This sleeve surrounds a pipette's steel tip cone and strips the used tip. Heights count from the cone's lower end.

- The cone widens from Ø4.75 to Ø5.5 mm at 10.7 mm, then runs straight.
- A tip seats with its mouth at 7 mm. Its collar measures Ø6.4 to 7.4 mm. The sleeve mustn't rest on it.
- Two ejector legs, left and right, 6 mm wide, push down by 6.8 mm with up to 50 N. Their shoulders lie at 99 mm, between Ø20.4 and 22.4 mm. Below, sloped beads rise to Ø22.4 mm at 95.4 to 95.9 mm. The legs are springy, and at the beads they can give way inward by 0.8 mm.
- Up to 56 mm, everything must enter a tube of 11 mm bore.
- Inside, leave free Ø9.2 mm from 80.5 mm and Ø20 mm from 87 mm.
- The housing starts at 93 mm, with a bore of Ø23.3 mm at its tightest.
- A hand pulls the sleeve off and pushes it on, without tools.
- Autoclaved at 121 °C; 20,000 a year.

The narrow end decides most of this part. It must pass over a Ø5.5 mm cone, yet catch a collar of only Ø6.4 mm. A bore of Ø5.8 mm does both: it clears the cone and overlaps the smallest collar by 0.3 mm a side. That ring has 5.7 mm², so 50 N presses with 50 / 5.7 = 8.8 MPa, well below PP's yield near 30.

The end stands at 8 mm, 1 mm above a seated tip. Of the 6.8 mm travel, 5.8 are left to push. Outside, the tube grows from Ø7.5 mm to about Ø8.8 mm at 56 mm, so it enters the 11 mm bore.

At the top, a skirt of Ø22.9 mm slides inside the housing. Two windows take the legs' beads, and the legs' shoulders push on the 2.5 mm bridges above them. V-notches with 45° flanks steer the legs into place. The beads stand (22.4 - 20.6) / 2 = 0.9 mm a side past the skirt's bore. The housing leaves the skirt only 0.2 mm a side to spread at its tightest, so the legs spring in by up to 0.7 mm, within their 0.8, to let the skirt snap over the sloped beads and off again.

It is injection moulded on one core; the bore widens upward so that the core draws.

The model, in build123d:

```python
"""Ejector sleeve. Its bore is smaller than the tip's collar."""

from build123d import *

PLAY = 0.1  # a side, between mouldings
SLEEVE_Z = 8
SLEEVE_R, SLEEVE_BORE_R, BELL_R, BELL_TOP = 3.75, 2.9, 13, 92.5
SKIRT_R, SKIRT_BORE_R, SKIRT_TOP = 11.45, 10.35, 102.5
BEAD_Z, BEAD_H, PUSH_Z = 96.5, 3.5, 99  # the legs' beads hold the sleeve with about 15 N, their shoulders push it
LEG_W = 6
HANGING = (Align.CENTER, Align.MAX)


def outline(*corners, plane=Plane.XZ):
    """A closed sketch through corners (u, v) or, rounded, (u, v, radius)."""
    with BuildSketch(plane) as sketch:
        Polygon(*[corner[:2] for corner in corners], align=None)
        for u, v, radius in (corner for corner in corners if len(corner) == 3):
            fillet(sketch.vertices().sort_by_distance((u, v, 0))[0], radius)
    return sketch.sketch


def sleeve_room():
    """The inside of the sleeve."""
    with BuildPart() as room:
        revolve(outline((0, SLEEVE_Z), (SLEEVE_BORE_R, SLEEVE_Z), (3.7, 79, 3), (9.2, 82, 2), (SKIRT_BORE_R - 0.15, 86, 5), (SKIRT_BORE_R, SKIRT_TOP), (0, SKIRT_TOP)))
    return room.part


slot, flare = LEG_W / 2 + 2 * PLAY, SKIRT_TOP - PUSH_Z
with BuildPart() as sleeve:
    revolve(outline((0, SLEEVE_Z), (SLEEVE_R, SLEEVE_Z, 0.5), (4.7, 77.6, 3), (10, 80.2, 3), (12.4, 86.5, 22), (BELL_R, BELL_TOP, 0.3),
                    (SKIRT_R, BELL_TOP), (SKIRT_R, SKIRT_TOP), (0, SKIRT_TOP)))
    add(sleeve_room(), mode=Mode.SUBTRACT)
    with BuildSketch(Plane.YZ):  # windows for the legs' beads, and V-notches that steer them there
        with Locations((0, BEAD_Z)):
            Rectangle(2 * slot, BEAD_H, align=HANGING)
        Polygon((-slot, PUSH_Z), (slot, PUSH_Z), (slot + flare, SKIRT_TOP), (-slot - flare, SKIRT_TOP), align=None)
    extrude(amount=BELL_R, both=True, mode=Mode.SUBTRACT)

result = sleeve.part
```
